A boiler's side panel needs a threaded fixing near the floor, at a foot rail of 3 mm mild steel. The rail is a channel that opens toward the panel.

- Datum: the underside of the rail's top flange, and the vertical plane of that flange's outer edge.
- The panel bears on this plane only with an 18 mm round dimple about its screw; the rest of it stands 3.5 mm further out. Its M5 x 8 screw enters square to it, 6 mm below the flange's underside, through 1 mm of panel.
- The part is welded to the flange, with its outer face on the plane.
- Room: 34 mm below the flange and 26 mm inward from the plane.
- The screw only holds the panel in place, but it is undone at service.
- The base is painted after welding.
- Each boiler has two, so 6,000 are needed a year.

A 3 mm flange edge cannot take an M5 thread, so the thread needs its own block. I saw it from 20 x 5 flat bar in S235, which welds readily to the rail, then drill and tap it. The thread is plugged while the base is painted, so that paint does not bind the screw.

At 5 mm thick it gives six turns of M5. The screw reaches 7 mm past the panel's inner face, so it fills the thread and comes out 2 mm behind. The block is 30 long, which leaves 6 mm of weld length on both sides of the panel's 18 mm dimple. No bead may cross the outer face between them, or it would hold the panel off.

The hole sits 4 mm off the middle of the 20 mm width. That puts it 6 mm below the flange when the block's top edge touches the flange, and the welder needs no gauge for height.

The part in CadQuery (millimetres):

```python
"""Panel lug. Welded under the rail's top flange; its M5 thread takes the lower screw of the side panel.

Drawn lying flat, about the middle of one broad face: +y points up, and the edge at y = 10 touches the flange.
Either broad face may be the outer one. The heights in SIDE_SCREWS (second values) and RAIL_TOP are from the floor.
"""

import cadquery as cq

SIDE_SCREWS = [(195, 755), (172, 140), (440, 36)]
RAIL_T = 3
RAIL_TOP = 45
LUG = (30, 20, 5)
LUG_HOLE = SIDE_SCREWS[2][1] - (RAIL_TOP - RAIL_T - LUG[1] / 2)

result = (
    cq.Workplane("XY")
    .box(*LUG, centered=(True, True, False))
    .faces(">Z")
    .workplane(origin=(0, 0, 0))
    .center(0, LUG_HOLE)
    .hole(5)
)
```
